This is the backbone of a belt-driven linear axis; we need 500 a year. Datum: the beam's centre, x along it, z up.

It is 700 mm long between two heads. Each head is drawn on with 14 kN by two M16 studs at y ±45, z 0, which reach 28 mm into the beam. The guide stands on the upper face, z 45, held by M8 T-nuts in rows at y ±22.5. Frame cross members, 500 apart, take the same nuts at z −45, y ±22.5 and ±67.5. Switches use them on both sides. A nut has a 9.8 neck and a 19 wide foot, and reaches 12 below the face.

A belt 50 wide runs through the inside, centred, between z −12.5 and −8. The carriage puts 6,000 N down, or 12,500 N sideways, 25 above the upper face. Width is limited to 200. Two people lift the axis, so weight counts. Dry, dusty halls.

Slots, stud holes and a belt passage all run the full length, so one extrusion in 6063-T6 gives them together; it is then sawn, faced square and anodised.

The section is 180 x 90: two braced 90 mm cells with a diamond cavity between them. At the belt's back the cavity is 60 wide, which leaves 5 mm beside each edge. Twelve slots, four above, four below and two in each side, have 10.1 mouths, 6 mm lips and 13 of depth for the nut's 12.

The cells' cores are extruded at 14 mm, the tapping size for M16, so they need no drilling. They are tapped 32 deep for the studs' 28. Counting only about 780 mm² of skin on each face, 6,000 N at mid-span bends the beam by less than 0.1 mm.

Four notches, 25 wide and 35 deep, are milled into the upper edges 225 mm from mid-length.

CAD program (build123d, mm):

```python
"""Beam."""

import math
from build123d import *

BEAM_L = 700
GRID = 45
SLOT_W = 10.1
SLOT_LIP = 6
SLOT_DEPTH = 13
PROFILE_R = 1
LEAD_IN = 0.5
BEAM_W, BEAM_H, BEAM_R = 180, 90, 4.5
BEAM_SLOT_INNER, BEAM_FLOOR, BEAM_WEB = 23, 4.5, 2.5
CORE, CORE_D = 26, 14  # the cores are tapped M16
BULB_W, BULB_H, BULB_AT, BULB_NECK = 9, 12, 35.5, 5
NOTCH_X, NOTCH_Y, NOTCH_W, NOTCH_DEPTH = BEAM_L / 2 - 125, 88, 25, 35
CORE_THREAD_L = 32
MAX_Z = (Align.CENTER, Align.CENTER, Align.MAX)
SIDES = (-1, 1)


def polygon(points):
    """A face through the corners, whichever way round they run."""
    turning = sum(a[0] * b[1] - b[0] * a[1] for a, b in zip(points, points[1:] + points[:1]))
    return Face(Wire.make_polygon(points if turning > 0 else points[::-1]))


def symmetric(half):
    """A face from the corners of its right half."""
    return polygon(half + [(-x, y) for x, y in reversed(half) if x])


def mouth(diameter, size=LEAD_IN):
    """The lead-in chamfer of a bore that runs from z = 0 down."""
    with BuildPart() as cone:
        Cone(diameter / 2 - size, diameter / 2 + size, 2 * size, align=MAX_Z)
    return cone.part


def beam_section():
    """Two braced 90 mm cells with the belt's diamond cavity between them, about the section's middle."""
    top, mid = BEAM_H / 2, GRID / 2
    lip, floor = top - SLOT_LIP, top - SLOT_DEPTH
    near, far, roof = mid - BEAM_SLOT_INNER / 2, mid + BEAM_SLOT_INNER / 2, floor - BEAM_FLOOR
    with BuildSketch() as flank:
        add(polygon([(mid - SLOT_W / 2, top + 1), (mid - SLOT_W / 2, lip), (near, lip), (near, floor), (floor - BEAM_WEB, floor),
                     (far, far + BEAM_WEB), (far, lip), (mid + SLOT_W / 2, lip), (mid + SLOT_W / 2, top + 1)]))
        mirror(about=Plane.YZ)
        add(symmetric([(CORE / 2 - BEAM_WEB, CORE / 2), (roof - BEAM_WEB, roof), (BULB_NECK / 2, roof), (BULB_NECK / 2, BULB_AT)]))
        with Locations((0, BULB_AT)):
            SlotOverall(BULB_H, BULB_W, rotation=90)
    with BuildSketch() as section:
        RectangleRounded(BEAM_W, BEAM_H, BEAM_R)
        with Locations(*[Location((side * GRID, 0), angle) for side in SIDES for angle in (0, 180, -90 * side)]):
            add(flank.sketch, mode=Mode.SUBTRACT)
        waist = (GRID - CORE / 2, CORE / 2 - BEAM_WEB)
        add(symmetric([(0, top - BEAM_WEB), waist, (waist[0], -waist[1]), (0, BEAM_WEB - top)]), mode=Mode.SUBTRACT)
        fillet(corners(section.sketch_local), PROFILE_R)
        with GridLocations(2 * GRID, 0, 2, 1):
            Circle(CORE_D / 2, mode=Mode.SUBTRACT)
    return section.sketch


def corners(sketch):
    """The sharp corners of a section."""
    ends = [(tuple(edge @ t), edge % t) for edge in sketch.edges() for t in (0, 1)]
    sharp = []
    for vertex in sketch.vertices():
        point = tuple(vertex)
        first, second = [way for place, way in ends if math.dist(place, point) < 1e-4]
        if abs(first.dot(second)) < 0.99:
            sharp.append(vertex)
    return sharp


with BuildPart() as beam:
    extrude(Plane.YZ.offset(-BEAM_L / 2) * beam_section(), BEAM_L, dir=(1, 0, 0))
    with BuildSketch(Plane.XY.offset(BEAM_H / 2)):
        with GridLocations(2 * NOTCH_X, 2 * NOTCH_Y + NOTCH_W, 2, 2):
            SlotCenterToCenter(NOTCH_W, NOTCH_W, rotation=90)
    extrude(amount=-NOTCH_DEPTH, mode=Mode.SUBTRACT)
    with Locations(*[Plane((side * BEAM_L / 2, 0, 0), (0, 1, 0), (side, 0, 0)) for side in SIDES]):
        with GridLocations(2 * GRID, 0, 2, 1):
            Hole(16 / 2, CORE_THREAD_L)
            add(mouth(16), mode=Mode.SUBTRACT)

result = beam.part
```
